The fixed core of a drone's outrunner motor is yours: it carries the stator and both bearings and bolts to the housing below. Volume is 600 a year.

Heights count from the housing's top face. The housing is a 3.5 mm deck with a 28.05 mm bore, and four M4 x 10 screws come up through it on a 38 mm circle, at 45, 135, 225 and 315 degrees. The bearings are 12 x 24 x 6 mm, at heights 0 to 6 and 21 to 27; the faces between 16.4 and 24 mm belong to the outer rings. The stator has a 48 mm bore and stands from 7 to 27. Its coils start at 4.5 and have an inside diameter of 57 mm.

A rotor ring, 88 mm outside and 85 inside, spins from height 4 upward. Three 7 mm plug bushes pass down at radius 33, at 0 and ±27 degrees. The rotor lifts with 98 N through the lower bearing, and the stator's torque is 3.6 N m. Drizzle gets in.

Nearly everything here is round and shares one axis, so the base is turned from 6061 bar in two chuckings, then drilled and tapped on the mill. Anodising guards it against the wet.

A post of 47.95 mm takes the stator, with 0.05 mm for adhesive. The stack rests on a 53 mm shoulder at height 7, which passes inside the coils with 2 mm to spare. Both bearing seats are 24.02 mm, for retaining compound. Between them the bore narrows to 21.5 mm, so each bearing meets a shoulder with its outer ring alone. The lower one pushes up against that shoulder, so thrust doesn't hang on the adhesive.

The 87 mm flange is 2.5 mm thick and stays 1.5 mm below the spinning ring. A 28 mm pilot, 2 mm high, centres the base in the housing. The M4 threads are 8 mm deep, for screws that enter 6.5 mm.

The part in CadQuery (millimetres):

```python
"""Motor base."""

import math
import cadquery as cq

PITCH = {3: 0.5, 4: 0.7, 5: 0.8, 6: 1}  # coarse threads, ISO 261
LEAD_IN = 0.5
PHASE_RADIUS = 33
PHASE_ANGLES = (-27, 0, 27)
PHASE_HOLE = 7
BASE_FLANGE, BASE_FLANGE_THICK, BASE_PILOT, BASE_PILOT_HEIGHT = 87, 2.5, 28, 2
BASE_SCREWS = 38
BASE_THREAD_DEPTH = 8
BASE_SHOULDER, BASE_WEB = 53, 21.5
STATOR_BORE = 48
STATOR_START = 7
STACK = 20
STATOR_END, STATOR_SEAT = STATOR_START + STACK, STATOR_BORE - 0.05
BEARING_WIDTH = 6
BEARING_SEAT = 24.02  # H7, with retaining compound


def polar(radius, angle):
    return radius * math.cos(math.radians(angle)), radius * math.sin(math.radians(angle))


def bolt_circle(diameter, count=4, start=45):
    return [polar(diameter / 2, start + 360 * k / count) for k in range(count)]


def half_section(*points):
    """The half section of a round piece, from (diameter, height) corners."""
    return cq.Workplane("XZ").polyline([(d / 2, z) for d, z in points]).close()


def tapped_hole(size, depth):
    """A blind tapped hole and its pilot, going up from the origin."""
    pilot = round(size - PITCH[size], 1)
    bottom = depth + 3 * PITCH[size]
    return half_section(
        (0, 0), (size, 0), (size, depth), (pilot, depth), (pilot, bottom),
        (0, bottom + pilot / 2 * math.tan(math.radians(20))),
    ).revolve(360, (0, 0, 0), (0, 1, 0))


top, pilot = STATOR_END, -BASE_PILOT_HEIGHT
base = half_section(
    (BEARING_SEAT + 0.6, pilot), (BASE_PILOT - 0.6, pilot), (BASE_PILOT, pilot + 0.3), (BASE_PILOT, 0), (BASE_FLANGE, 0), (BASE_FLANGE, BASE_FLANGE_THICK),
    (BASE_SHOULDER, BASE_FLANGE_THICK), (BASE_SHOULDER, STATOR_START), (STATOR_SEAT, STATOR_START),
    (STATOR_SEAT, top - LEAD_IN), (STATOR_SEAT - 2 * LEAD_IN, top),
    (BEARING_SEAT + 0.6, top), (BEARING_SEAT, top - 0.3), (BEARING_SEAT, top - BEARING_WIDTH), (BASE_WEB, top - BEARING_WIDTH),
    (BASE_WEB, BEARING_WIDTH), (BEARING_SEAT, BEARING_WIDTH), (BEARING_SEAT, pilot + 0.3),
).revolve(360, (0, 0, 0), (0, 1, 0))

screw_hole = tapped_hole(4, BASE_THREAD_DEPTH)
for x, y in bolt_circle(BASE_SCREWS):
    base = base.cut(screw_hole.translate((x, y, 0)))

phase_holes = (
    cq.Workplane("XY")
    .pushPoints([polar(PHASE_RADIUS, a) for a in PHASE_ANGLES])
    .circle(PHASE_HOLE / 2)
    .extrude(BASE_FLANGE_THICK)
)
result = base.cut(phase_holes)
```
